A robot's upper body stands 40 mm above its base, and a laser scanner looks out through the gap. Two of these posts bridge the gap in front.

The base plate's upper face and the body plate's lower face are parallel and 40 mm apart. Each has a 6.6 mm hole on the post's axis for an M6 x 16 button-head screw; the lower plate is 4 mm thick and the upper 3. The scanner's axis is 139 mm away, and the post may hide no more than 6 degrees of its view.

When someone pushes the head, a post sees up to 150 N of pull or thrust. It is visible, and gets wiped with damp cloths. Yearly need: 2,000.

The scanner sets the upper limit on width: 6 degrees at 139 mm is 14.5 mm. A round post hides the same angle however it is turned. I choose 13 mm, which hides 5.4 degrees and leaves 3.5 mm of steel round an M6 thread.

It is turned from free-cutting steel bar, because the work is mostly facing, drilling and tapping. The length is 40 mm and both ends are alike, so it can't be fitted upside down. Each end is threaded 15 mm deep; the screws enter by 12 and 13 mm. The holes are drilled 17 mm deep and do not meet.

At the thread the section is 104 mm², so 150 N gives about 1.4 MPa. Powder coating protects the visible surface, and 0.5 mm chamfers break the rims.

The part in build123d (millimetres):

```python
"""Front post."""

from math import radians, tan
from build123d import *

UP = (Align.CENTER, Align.CENTER, Align.MIN)
DOWN = (Align.CENTER, Align.CENTER, Align.MAX)
PITCH = {2: 0.4, 3: 0.5, 4: 0.7, 5: 0.8, 6: 1.0, 10: 1.5}


def slope(angle):
    return tan(radians(angle))


SKIRT_TOP = 140
LID_T = 3
FRONT_POST_D = 13
FOOT_Z = 177
DECK_TOP = SKIRT_TOP - LID_T
POST_L = FOOT_Z - DECK_TOP
POST_THREAD = 15
POST_END = (6, POST_THREAD, 17)


def tapped(place, d, thread, drilled):
    """A tapped hole that goes in along -z of place, with its core hole and the drill's point."""
    core = (d - PITCH[d]) / 2
    with Locations(place):
        Cylinder(d / 2, thread, align=DOWN, mode=Mode.SUBTRACT)
        Cylinder(core, drilled, align=DOWN, mode=Mode.SUBTRACT)
        with Locations((0, 0, -drilled)):
            Cone(0, core, core / slope(59), align=DOWN, mode=Mode.SUBTRACT)


d = FRONT_POST_D
length = POST_L
top = POST_END
bottom = POST_END

with BuildPart() as rod:
    Cylinder(d / 2, length, align=UP)
    chamfer(rod.edges().filter_by(GeomType.CIRCLE), 0.5)
    tapped(Pos(0, 0, length), *top)
    tapped(Rot(180, 0, 0), *bottom)

result = rod.part
```
